Two of these pins join the lid of a small laboratory box to its base. Each must stay put through 20,000 openings, yet allow removal with a punch.

Distances run inward from the outer face of the hinge:

- 0 to 7.5 mm: lid knuckle, plastic, bore 2.06 to 2.13 mm with a small lead-in. The pin is to be fixed here.
- 7.8 to 19.2 mm: base post, plastic, bore 2.2 mm. It turns on the pin.
- 19.5 to 27 mm: second lid knuckle, bore 2.1 mm, open at its far end.

The pin goes in from the outer face and may stand out at neither end. Load across it: about 3 N, jolts included. Damp cloths and ethanol reach it. Quantity: 200,000 a year.

Only the first 7.5 mm may grip, so the pin has two diameters. The shank is 2 mm and slips through all three bores. At the outer end, a straight knurl about 5 mm long measures 2.2 mm over its crests. That is 0.07 to 0.14 mm more than the bore, so the crests bite without the whole surface stretching the plastic.

The length of 26 mm reaches 6.5 mm into the far knuckle and stays 1 mm short of its end. A 0.4 mm chamfer on the smooth end leads the pin in. A punch through the open far end drives it out again.

Strength is no issue: 3 N over two sections of 3.1 mm² is about 0.5 MPa. At 200,000 a year, I cut the pin from C10C wire on a header, roll the knurl and nickel-plate it against damp.

The model, in build123d:

```python
"""Hinge pin. Knurled at its outer end, z = 0; it goes in smooth end first."""

from build123d import *

PIN_D, PIN_L, PIN_CHAMFER = 2, 26, 0.4
KNURL_D, KNURL_L = 2.2, 5  # over the crests of the pin's straight knurl, whose teeth are not drawn
PIN_PROFILE = [(0, 0), (PIN_D / 2, 0), (KNURL_D / 2, PIN_CHAMFER), (KNURL_D / 2, KNURL_L), (PIN_D / 2, KNURL_L + PIN_CHAMFER),
               (PIN_D / 2, PIN_L - PIN_CHAMFER), (PIN_D / 2 - PIN_CHAMFER, PIN_L), (0, PIN_L)]

with BuildPart() as pin:
    with BuildSketch(Plane.XZ):
        Polygon(*PIN_PROFILE, align=None)
    revolve(axis=Axis.Z)

result = pin.part
```
